A 3 mm rubber squeegee blade must be held evenly along its whole length against a curved steel web, and users will undo it whenever the blade wears. The blade's hollow front face has a radius of 557 mm and spans 88.5 degrees, the web behind it 86; M5 button-head screws with 9.5 mm heads enter the web 38 mm above the floor, at 7, 20, 29 and 37 degrees to each side of the middle, and the web's lower edge is 24 mm above the floor, below which the blade must bend freely. Drag on the blade stays under 80 N in all, in dirty water with detergent; the yearly number is 400.

Screw heads alone would pinch soft rubber at eight points and let it pucker between them, so a continuous strip spreads the clamping. I use 1.5 mm stainless 304, laser-cut and rolled so that its outer face has the blade's 557 mm radius. It is passivated and left bare, since a coating would chip under the screws.

The band is 22 mm high, centred on the screws. Its lower edge lies 27 mm above the floor, 3 mm higher than the web's, so it does not stop the lip from bending. It spans 83 degrees, about 15 mm shorter than the web at each end, and so is backed everywhere.

The holes are slots, 22 mm long and 6 mm high. Along the arc they forgive any error of pitch from rolling; across it, the 9.5 mm heads still bear on 1.75 mm at each side.

The model, in CadQuery:

```python
"""Front band."""

import cadquery as cq
from math import cos, radians, sin

FRONT_ARC = (-35, 560)
BLADE_T = 3
BAND_T = 1.5
BAND_Z = 38
BAND_WIDE = 22
FRONT_SPAN = (86, 88.5, 83)
FRONT_SCREWS = (-37, -29, -20, -7, 7, 20, 29, 37)


def polar(r, angle, centre=(0, 0)):
    return centre[0] + r * cos(radians(angle)), centre[1] + r * sin(radians(angle))


def hoop(r, t, span, low, high, holes=()):
    """A strip rolled about z, with its middle toward +y: holes are (degrees, z, wide, high)."""
    start, end = 90 - span / 2, 90 + span / 2
    strip = (
        cq.Workplane("XY", origin=(0, 0, low))
        .moveTo(*polar(r, start))
        .threePointArc((0, r), polar(r, end))
        .lineTo(*polar(r + t, end))
        .threePointArc((0, r + t), polar(r + t, start))
        .close()
        .extrude(high - low)
    )
    for angle, z, slot_wide, slot_high in holes:
        plane = cq.Plane((*polar(r, 90 + angle), z), (*polar(1, 180 + angle), 0), (*polar(1, 90 + angle), 0))
        strip = strip.cut(cq.Workplane(plane).slot2D(slot_wide, slot_high).extrude(t + 2, both=True))
    return strip


result = hoop(
    FRONT_ARC[1] - BLADE_T - BAND_T,
    BAND_T,
    FRONT_SPAN[2],
    BAND_Z - BAND_WIDE / 2,
    BAND_Z + BAND_WIDE / 2,
    [(a, BAND_Z, 22, 6) for a in FRONT_SCREWS],
)
```
